This part joins the wiper motor and one wiper shaft to the frame tube. Measure from the shaft's axis at the tube's height, z pointing into the car. The 12 mm shaft runs in two bushes, 14 mm outside and 15 long, between shims at z = -26.5 and 20, with a 12 × 2 O-ring at the z = -26.5 end. The tube, 20 mm outside and 17 inside, starts 14.5 mm out at 175° and must neither turn nor pull off. The motor's face is centred at (107, -19, 17) and leans 7°, rising along x; it has three M6 screws on a 48 mm circle, one at 52°, and a 29.4 mm seal cap. Rubber mounts with 3.5 mm grooves and waists of 15.8 and 16 mm sit at (64, 39.5, 13) and (228, -49, 34), on the same lean; the second is already on the car. One link loads the motor with up to 2,000 N and another the shaft with 1,100 N the opposite way, which leaves 85 N m and 900 N at the tube's end. We need 50,000 a year.

One piece has to hold the motor, shaft and tube in line, with many seats at odd angles. At this volume that means a pressure die casting in A380, with the bore reamed afterwards.

The plate has a 3.5 mm floor and a 6.5 mm rim. Its pockets' walls taper 10°, because the plate itself leans 7° to the die's pull. Two ribs under its edges, about 3.6 mm thick at the plate, 2.8 mm at the foot and 12 mm deep over most of their run, carry the link's force towards the shaft.

A 16.7 mm spigot, 38 mm long, enters the tube, which is dimpled into its four pockets. In the worst stall its root sees 85,000 / 441 + 900 / 177 = 198 MPa: past the 160 MPa yield, below the 320 MPa strength. The root has a 4 mm radius for that reason. One mount slides into an open ear; a half-round fork with a lead-in meets the one on the car.

The part in CadQuery (millimetres):

```python
"""Motor bracket."""

import math
import cadquery as cq

ARM_T = 5
LEVER_Z = 43
SHIM_T = 0.5
BORE_D = 14
BORE_LEAD = 1
RING_BORE = 15.2
RING_LEAD = 0.6
RING_ROOM = 2.6
RING_STEP = 0.4  # the counterbore's floor is a drill's cone
SLEEVE_FOOT, SLEEVE_TOP = LEVER_Z + ARM_T + SHIM_T, 95
SLEEVE_D, SLEEVE_END_D = 23, 19
FRAME_Z = 75  # the tube's axis, and the casting's parting; this and the heights above are from the shaft's tip, but the part is built about the tube's height
TUBE_D = 20
NEAR_ANGLE = 5
NEAR_SHOULDER = 14.5
SPIGOT_COLLAR_D = 19
NEAR_BLEND = (30, 4)
SPIGOT_D, SPIGOT_LONG, SPIGOT_CORE_D = 16.7, 38, 9  # it slides into the tube, which the crimping die closes on it
DIMPLES = [(14.5, -1), (26.5, 1)]  # from the tube's end, and the way the tail points
DIMPLE_ANGLE, TOOTH_R = 45, 3
DIMPLE_DEEP, DIMPLE_NOSE, DIMPLE_TAIL, DIMPLE_WALL = 2.3, 3, 9, 1.3  # depth and wall
FLOOR, RIM, RIB, DRAFT = 3.5, 6.5, 2.5, 2
GROMMET_D = 23.5
GROMMET_WAIST = 16
MOUTH = 13.5
NEAR_MOUTH = 118
MOTOR_AT, PLATE_TILT = (107, -19, 17), 7  # from the shaft's axis at the tube's height
RAMP_FROM, RAMP_TO = 31, 53  # where the underside rises from the pivot to the plate
PLATE_EDGE = [(-108, 12, 2), (-73, 3.5, 40), (-21, -24.5, 60), (7, -34.5, 20), (30, -36.5, 60), (79, -36.5, 35), (99, -24.5, 9), (112.2, -35.9, 1.2), (118, -33, 1),
              (130, -26.5, 1), (137, -25, 1), (111, 6, 42), (29, 28, 100), (-5, 38, 70), (-70, 44, 6), (-108, 27, 2)]
KEEL_T, KEEL = 4.2, [(0, -12), (33, -12), (53, -2), (95, 4), (130, 21)]  # the rim runs on below the plate, down to this line (x, z)
NECK_POCKET = [(-104, 13.5, 2), (-72, 6, 40), (-37, -13, 2), (-36, 8, 25), (-22.5, 37.3, 2), (-69, 41.3, 4), (-104, 25.5, 2)]
POCKETS = [
    [(-20, 36.8, 2), (-33.3, 7.5, 25), (-34, -14, 3), (-20, -22, 60), (7.5, -32, 15), (20, -32.8, 2), (27.5, -2, 20), (26.5, 26, 2), (-5.5, 35.5, 60)],
    [(29, 25.3, 2), (29.5, 12.5, 2), (47.5, 10.5, 2), (46, 20.7, 2)],
    [(29.5, 10.2, 2), (30, -2, 2), (50.5, -4.4, 2), (48, 8.2, 2)],
    [(29.5, -4.3, 2), (26.5, -16.2, 2), (53.5, -19.7, 2), (51, -6.8, 2)],
    [(26, -18.5, 2), (22.5, -33, 2), (56, -33.5, 2), (54, -22.1, 2)],
    [(48, 20.2, 2), (58.5, -33.5, 2), (78, -33, 2), (67.5, 15, 2)],
    [(70, 14.3, 2), (80.5, -32, 2), (98, -22.3, 6), (103, -25, 2), (100, -45, 2), (145, -45, 2), (145, -9, 2), (121, -10, 2), (109.5, 3.8, 40)],
]
WINDOW = [(51.5, 15.5, 2.5), (60.5, -30, 2.5), (74.5, -31, 2.5), (65.5, 12.5, 2.5)]
NEAR_EAR = [(-73, 41, 0), (-50, 69.5, 0), (-29, 69.5, 9), (-29.5, 38, 0)]
NEAR_MOUNT, FORK = (-43.5, 58.5), (122.5, -30)  # the fork slides into the rubber mount that is already on the car
PLATE_SLOTS = [((92.5, -15), 8, 5.5, 0), ((-45, 45.5), 14.5, 2.8, -5)]
PLATE_HOLES = [((38.5, -26.5), 5), ((-30, 32.5), 5.5), ((-36.5, 20.5), 4.5), ((-40, 7.5), 4.5), ((-41, -6), 4.5)]
OPENING_D, SCREW_CIRCLE, SCREW_ANGLE, SCREW_HOLE = 31, 48, 52, 7.5
POST = [(25, 25, 3), (37.5, 4.5, 4.5), (43.5, 12, 5), (44, 26, 3)]
POST_HIGH, POST_WALL, POST_HOLLOW = 27, 1.8, 18  # post and ribs are drawn about the shaft's axis
NEAR_RIBS = [((36, 11), (33, 4), 17, 5), ((76, 20), (76.3, 40), 19, 18.5)]
PLATE = cq.Location(MOTOR_AT, (0, 1, 0), -PLATE_TILT)
SLOPE, LEAD_IN, RING_LEAD_IN = (math.tan(math.radians(angle)) for angle in (DRAFT, 20, 30))


def polar(radius, angle):
    return radius * math.cos(math.radians(angle)), radius * math.sin(math.radians(angle))


def plate_point(x, y, z):
    """Where a point of the plate's own frame lies."""
    return (PLATE * cq.Location((x, y, z))).toTuple()[0]


def rounded(corners):
    """A closed wire through corners (x, y, radius)."""
    area = sum(a[0] * b[1] - a[1] * b[0] for a, b in zip(corners, corners[1:] + corners[:1]))
    points = [cq.Vector(x, y, 0) for x, y, _ in (corners if area > 0 else corners[::-1])]
    face = cq.Face.makeFromWires(cq.Wire.makePolygon(points, close=True))
    for x, y, radius in corners:
        if radius:
            corner = min(face.Vertices(), key=lambda v: (v.Center() - cq.Vector(x, y, 0)).Length)
            face = face.fillet2D(radius, [corner])
    return face.outerWire()


def turned(corners):
    """A round solid about z, through corners (r, z) or (r, z, radius)."""
    profile = cq.Sketch().face(rounded([(*corner, 0)[:3] for corner in corners]))
    return cq.Workplane("XZ").placeSketch(profile).revolve(360, (0, 0, 0), (0, 1, 0))


def drafted(outline, place, deep, taper):
    """An outline set in its place and run straight down, narrowing by the taper."""
    foot = outline.offset2D(-deep * math.tan(math.radians(taper)), "intersection")[0]
    down = cq.Location((0, 0, -deep))
    return cq.Workplane(obj=cq.Solid.makeLoft([outline.moved(place), foot.moved(down * place)]))


def rib(start, end, start_high, end_high):
    """A drafted rib on z = 0 with a sloping top."""
    dx, dy = end[0] - start[0], end[1] - start[1]
    run = math.hypot(dx, dy)
    wide = RIB + start_high * SLOPE
    top = lambda x: (x, start_high + (end_high - start_high) * x / run)
    below = cq.Workplane("XZ").polyline([(-5, -1), (run + 5, -1), top(run + 5), top(-5)]).close().extrude(5, both=True)
    return (
        cq.Workplane()
        .center(run / 2, 0)
        .slot2D(run + wide, wide)
        .extrude(start_high + 2, taper=DRAFT)
        .intersect(below)
        .rotate((0, 0, 0), (0, 0, 1), math.degrees(math.atan2(dy, dx)))
        .translate((*start, 0))
    )


def core_pin(d):
    """A drafted hole that is d across at z = 0."""
    return cq.Workplane(obj=cq.Solid.makeCone(d / 2 - 8 * SLOPE, d / 2 + 8 * SLOPE, 16, cq.Vector(0, 0, -8)))


def mouth(at, angle):
    """The gap through which a grommet slides into an ear"""
    gap = rounded([(0, -MOUTH / 2, 0), (GROMMET_D, -MOUTH / 2, 0), (GROMMET_D, MOUTH / 2, 0), (0, MOUTH / 2, 0)])
    return cq.Face.makeFromWires(gap).moved(cq.Location((*at, 0), (0, 0, 1), angle))


def pivot_sleeve():
    foot, top = SLEEVE_FOOT - FRAME_Z, SLEEVE_TOP - FRAME_Z
    return turned([(0, foot), (SLEEVE_END_D / 2, foot, 0.5), (SLEEVE_D / 2, 0), (SLEEVE_END_D / 2, top, 0.5), (0, top)])


def pivot_bore():
    foot, top, r, gland = SLEEVE_FOOT - FRAME_Z, SLEEVE_TOP - FRAME_Z, BORE_D / 2, RING_BORE / 2
    return turned([(0, foot), (gland + RING_LEAD * RING_LEAD_IN, foot), (gland, foot + RING_LEAD), (gland, foot + RING_ROOM), (r, foot + RING_ROOM + RING_STEP),
                   (r, top - BORE_LEAD), (r + BORE_LEAD * LEAD_IN, top), (0, top)])


def spigot_core(shoulder):
    """The slide that hollows a spigot along x"""
    root, end, r = BORE_D / 2 + FLOOR, shoulder + SPIGOT_LONG, SPIGOT_CORE_D / 2
    core = turned([(0, root), (r - (end - root) * math.tan(math.radians(1.3)), root, 2), (r, end), (r, end + 1), (0, end + 1)])
    return core.rotate((0, 0, 0), (0, 1, 0), 90)


def spigot(shoulder, slope, radius):
    """Collar and spigot along x; the tube's dimples enter its four scoops"""
    r, collar, end = SPIGOT_D / 2, SPIGOT_COLLAR_D / 2, shoulder + SPIGOT_LONG
    root = shoulder - radius * math.tan(math.radians(slope / 2))
    rim = root - (collar - r) / math.tan(math.radians(slope))
    inside = (r - TUBE_D / 2 + DIMPLE_DEEP + DIMPLE_WALL) / (DIMPLE_DEEP + 0.5)  # the share of a dimple's length that stands in the bore
    half = (inside * (DIMPLE_NOSE + DIMPLE_TAIL) - 0.6) / 2
    half_top = half + TUBE_D / 2 * math.tan(math.radians(3))
    ends = (
        cq.Workplane("XZ")
        .polyline([(-half, 0), (half, 0), (half_top, TUBE_D / 2), (-half_top, TUBE_D / 2)])
        .close()
        .extrude(TUBE_D / 2, both=True)
    )
    scoops = (
        cq.Workplane("YZ")
        .pushPoints([polar(TUBE_D / 2 + TOOTH_R, 90 + turn) for turn in (DIMPLE_ANGLE, -DIMPLE_ANGLE)])
        .circle(TOOTH_R + DIMPLE_DEEP + DIMPLE_WALL)
        .extrude(DIMPLE_TAIL, both=True)
        .intersect(ends)
    )
    part = turned([(0, 4), (collar, 4), (collar, rim), (r, root, radius), (r, end - 3), (r - 1.5, end), (0, end)])
    part = part.rotate((0, 0, 0), (0, 1, 0), 90)
    for at, way in DIMPLES:
        part = part.cut(scoops.translate((shoulder + at + way * inside * (DIMPLE_TAIL - DIMPLE_NOSE) / 2, 0, 0)))
    return part


def under_bracket(lift=0):
    """All that lies under the bracket's underside (deck, ramp and leaning plate), or under a face so much higher."""
    tilt = math.radians(PLATE_TILT)
    on_plate = lambda x: (x, MOTOR_AT[2] + (x - MOTOR_AT[0]) * math.tan(tilt) + lift / math.cos(tilt))
    return (
        cq.Workplane("XZ")
        .polyline([(-100, -80), (300, -80), on_plate(300), on_plate(RAMP_TO), (RAMP_FROM, lift), (-100, lift)])
        .close()
        .extrude(120, both=True)
    )


def sunk(outline, high, deep, taper):
    """An outline drawn on the plate, run down along the die's pull."""
    return drafted(outline, PLATE * cq.Location((0, 0, high)), deep, taper)


def pocket(corners):
    """A shallow pocket in the plate; its walls lean more than the plate does."""
    part = drafted(rounded(corners), cq.Location((0, 0, RIM)), RIM - FLOOR, PLATE_TILT + 3).edges("<Z").fillet(0.8)
    return cq.Workplane(obj=part.val().moved(PLATE))


def keel():
    """Two deep ribs under the plate's edges carry the link's force from the motor to the pivot"""
    edge = rounded(PLATE_EDGE)
    return (
        cq.Workplane("XZ")
        .polyline(KEEL + [(0, KEEL[-1][1])])
        .close()
        .extrude(60, both=True)
        .intersect(sunk(edge, RIM, 26, DRAFT))
        .cut(sunk(edge.offset2D(-KEEL_T)[0], RIM, 26, -DRAFT))
        .intersect(under_bracket(1))
    )


screws = [polar(SCREW_CIRCLE / 2, SCREW_ANGLE + 120 * k) for k in range(3)]
holes = PLATE_HOLES + [((0, 0), OPENING_D), (NEAR_MOUNT, GROMMET_WAIST), (FORK, GROMMET_WAIST)] + [(at, SCREW_HOLE) for at in screws]

post_top = cq.Location((0, 0, POST_HIGH))
post = drafted(rounded(POST), post_top, POST_HIGH, -1.5)
hollow = drafted(rounded(POST).offset2D(-POST_WALL)[0], post_top, POST_HOLLOW, 2.3)

bracket = sunk(rounded(PLATE_EDGE), RIM, 16, -DRAFT)
bracket = bracket.cut(sunk(rounded(NECK_POCKET), RIM, 12, DRAFT).cut(under_bracket(FLOOR)))
for corners in POCKETS:
    bracket = bracket.cut(pocket(corners))

ear = cq.Face.makeFromWires(rounded(NEAR_EAR)).cut(mouth(NEAR_MOUNT, NEAR_MOUTH)).Faces()[0]
bracket = bracket.union(sunk(ear.outerWire(), FLOOR + 1, 14, -DRAFT).intersect(under_bracket(FLOOR)))

bracket = bracket.union(post)
for row in NEAR_RIBS:
    bracket = bracket.union(rib(*row))
bracket = bracket.cut(hollow).cut(under_bracket())
bracket = bracket.union(keel()).union(pivot_sleeve())

bracket = bracket.union(spigot(NEAR_SHOULDER, *NEAR_BLEND).rotate((0, 0, 0), (0, 0, 1), 180 - NEAR_ANGLE))
bracket = bracket.cut(spigot_core(NEAR_SHOULDER).rotate((0, 0, 0), (0, 0, 1), 180 - NEAR_ANGLE))

bracket = bracket.cut(sunk(rounded(WINDOW), FLOOR + 0.5, 6, DRAFT))
for at, long, wide, angle in PLATE_SLOTS:
    slot = (
        cq.Workplane("XY", origin=plate_point(*at, -2))
        .slot2D(long, wide, angle)
        .workplane(offset=RIM)
        .slot2D(long + 2 * RIM * SLOPE, wide + 2 * RIM * SLOPE, angle)
        .loft(combine=False)
    )
    bracket = bracket.cut(slot)
for at, d in holes:
    bracket = bracket.cut(core_pin(d).translate(plate_point(*at, FLOOR / 2)))

# lead-in round the fork
lead_in = cq.Solid.makeCone(GROMMET_WAIST / 2 - 0.5, GROMMET_WAIST / 2 + 2.5, 2, cq.Vector(0, 0, -2))
bracket = bracket.cut(cq.Workplane(obj=lead_in.moved(PLATE * cq.Location((*FORK, FLOOR)))))
bracket = bracket.cut(pivot_bore())

result = bracket
```
